A mower's castor swivels on this stem, which also tells the mower that it has been picked up. Heights count from the lower face of the lower bearing. Two bearings of 10 mm bore lie at 0 to 8 and 57 to 65 mm; their inner rings are 15 mm across. Below, the stem joins the castor's fork, a 3 mm stainless plate with a 10.2 mm hole and its top at −8 mm. On the ground the stem carries the wheel's load into the lower inner ring. Off the ground it must slide down 12 mm by its own weight and stop, taking a 6 × 3 mm magnet away from a switch beside it at 82 to 88 mm. A kerb may push with 216 N at −58 mm. It works in wet soil. Yearly need: 20,000.

Bending is worst at the lower bearing's middle: 216 N × 62 mm / 97 mm³ = 138 MPa. Stainless 304 stands that and the wet, and it welds to the fork. At 20,000 a year the stem is cold headed from wire, which upsets the collar without wasting bar; the shank is then ground.

The shank is 9.96 mm, so it slides in the bearings with 0.04 mm of play. A collar of 14 mm, 8 mm high, bears on the inner ring only. Below it a 10 mm spigot, 4 mm long, passes the fork's plate by 1 mm for the weld.

The groove for the retaining clip starts at 77 mm. That is 12 mm above the upper bearing, and it sets the drop. It lies above both bearings, where nothing bends the stem. The tip at 84 mm has a socket of 6.1 × 3 mm, so the magnet lies flush and passes through the bearings with the stem.

The part in CadQuery (millimetres):

```python
"""Castor stem. Here z counts from the ground; the lower face of the lower bearing, the brief's zero, lies at z = 100."""

import cadquery as cq

RIM_Z = 165
CASTOR_BEARING, TOWER_Z = (10, 26, 8), 100  # bearing 6000-2RS
FORK_T = 3
FORK_TOP = 92
STEM_COLLAR_D, STEM_PLAY, STEM_TIP, CASTOR_DROP = 14, 0.04, 184, 12  # off the ground, the stem slides down in its bearings onto its clip
STEM_CLIP, STEM_MAGNET, STEM_SOCKET = (9, 18.5, 1.1), (6, 3), 3  # the magnet lies flush in the stem's tip

STEM_GROOVE = (RIM_Z + CASTOR_DROP, RIM_Z + CASTOR_DROP + STEM_CLIP[2] + 0.05)


def stem_profile():
    r, collar, groove, socket, (g0, g1) = (CASTOR_BEARING[0] - STEM_PLAY) / 2, STEM_COLLAR_D / 2, STEM_CLIP[0] / 2, STEM_MAGNET[0] / 2 + 0.05, STEM_GROOVE
    spigot, foot = CASTOR_BEARING[0] / 2, FORK_TOP - FORK_T - 1
    return [(0, foot), (spigot, foot), (spigot, FORK_TOP), (collar, FORK_TOP), (collar, TOWER_Z), (r, TOWER_Z), (r, g0), (groove, g0), (groove, g1), (r, g1),
            (r, STEM_TIP - 0.6), (r - 0.6, STEM_TIP), (socket, STEM_TIP), (socket, STEM_TIP - STEM_SOCKET), (0, STEM_TIP - STEM_SOCKET)]


stem = cq.Workplane("XZ").polyline(stem_profile()).close().revolve(360, (0, 0, 0), (0, 1, 0))

result = stem
```
